The lid of a driverless carrier has a small hatch over the electronics. The hatch needs a seat that holds it flush and lets it open without tools. Datum: the hatch's centre, on the lid's underside.

- Lid: 4 mm 5052 aluminium sheet with an opening of 130 x 230 mm, 8 mm corner radius.
- Hatch: steel, 128 x 228 x 4 mm, about 1 kg with its mat. It has a finger hole.
- A rail stands under the lid, 118 mm from the centre at one end of the long side.
- Keep at least 110 x 180 mm clear for a hand.
- The hatch must not rattle or lift when the carrier crosses floor joints.
- No screw heads on top.
- 200 a year.

A steel hatch can be held by magnets, so the seat is a flat ring under the opening with a magnet at each end. It is laser-cut from 4 mm 5052. Being the same alloy as the lid, it can be welded underneath, and nothing shows on top.

The ring is 150 x 234 mm outside. Along the long edges it overlaps the lid by 10 mm, which gives room for the weld. At the ends it overlaps by only 2 mm, because the rail is 118 mm from the centre; 1 mm of air remains.

The inner opening is 116 x 186 mm, a little over the access asked for. That leaves the hatch a 6 mm seat along the sides and 21 mm at the ends. The wide ends hold 12 mm disc magnets, glued into 12.2 mm holes 103 mm either side of the centre. The hatch is as thick as the lid and lies on the ring, so both tops are level.

CAD program (FreeCAD, mm):

```python
"""Hatch frame. The hatch's seat under the lid.

The origin is the middle of the lid, on its underside; the hatch's centre lies at HATCH_AT."""

import FreeCAD as App
import Part
from FreeCAD import Vector

LID_T = 4
HATCH_AT = (-560, 55)
HATCH_L = 130
HATCH_W = 230
MAGNET_SEAT = 12.2
HATCH_MAGNETS = [(HATCH_AT[0], HATCH_AT[1] + y) for y in (-103, 103)]


def boss(d, z0, z1, at):
    return Part.makeCylinder(d / 2, z1 - z0, Vector(at[0], at[1], z0))


def block(length, width, z0, z1, at, r):
    corner = Vector(at[0] - length / 2, at[1] - width / 2, z0)
    box = Part.makeBox(length, width, z1 - z0, corner)
    upright = [e for e in box.Edges if e.BoundBox.ZLength > (z1 - z0) / 2]
    return box.makeFillet(r, upright)


frame = block(HATCH_L + 20, HATCH_W + 4, -LID_T, 0, HATCH_AT, r=10)
window = block(HATCH_L - 14, HATCH_W - 44, -LID_T, 0, HATCH_AT, r=10)
frame = frame.cut(window)
for at in HATCH_MAGNETS:
    frame = frame.cut(boss(MAGNET_SEAT, -LID_T, 0, at))

result = frame
Part.show(result)
```
